A drone's folding arm is locked by a hand lever that pushes through a short link. This part is the link's adjustable end: it joins the link's stud to the lever's pin.

Take the pin's centre as datum. The pin is 4 mm nominal, made 3.95 mm so that it turns in a 4 mm hole, and runs across the link. The lever's slot is 7.4 mm wide and its roof is 4.5 mm above the pin's centre. The stud comes along the link's axis, is threaded M4 x 0.5, and its tip lies 6.5 mm from the datum at the nominal length. The fitter must be able to lengthen the link by up to 0.65 mm in steps of a quarter millimetre, then lock it.

The link is only pushed, with 5 kN at the very most. Rain and soot reach it. Build rate: 400 a year.

Adjustment comes from the thread. Half a turn of M4 x 0.5 moves the eye by 0.25 mm, and since the part is symmetrical the pin fits again after each half turn.

The body is 7 mm wide, for 0.2 mm of play on each side in the slot, and 6 mm high. The eye is rounded to 8 mm across, so it swings under the roof with 0.5 mm to spare.

Around the thread 7 x 6 - 12.6 = 29 mm² remains, so 5 kN gives 170 MPa. The pin's bearing pressure is 5,000 / (3.95 x 7) = 181 MPa. That calls for steel: 42CrMo4, nickel plated against rust.

The mouth is 12 mm from the pin. The thread is 6.5 mm deep and its drill stops 2.5 mm short of the pin's hole. Profile and pin hole are milled from flat bar; the piece is then stood up and tapped.

The model, in CadQuery:

```python
"""Link eye."""

import cadquery as cq

LINK_W = 7
LINK_EYE_R = 4
LATCH_PIN_D = 4
EYE_L = 12
EYE_T = 6
EYE_THREAD = 6.5
STUD_D = 4
STUD_PITCH = 0.5
SIDE = "XZ"


def hole(d, depth):
    """A plain hole's tool, going in from the threaded end of the eye."""
    return cq.Workplane("YZ", origin=(-EYE_L, 0, 0)).circle(d / 2).extrude(depth)


def make_link_eye():
    """Screws on to the link, and is pinned in the lever."""
    eye = cq.Workplane(SIDE).circle(LINK_EYE_R).extrude(LINK_W / 2, both=True)
    pin = cq.Workplane(SIDE).circle(LATCH_PIN_D / 2).extrude(LINK_W, both=True)
    return (
        cq.Workplane(SIDE)
        .center(-EYE_L / 2, 0)
        .rect(EYE_L, EYE_T)
        .extrude(LINK_W / 2, both=True)
        .union(eye)
        # the inside corners, where the shank meets the round eye
        .edges("|Y")
        .filter(lambda e: -EYE_L + 1 < e.Center().x < 0)
        .fillet(3.2)
        .cut(pin)
        .cut(hole(STUD_D, EYE_THREAD))
        .cut(hole(STUD_D - STUD_PITCH, EYE_THREAD + 2 * STUD_PITCH))
    )


result = make_link_eye()
```
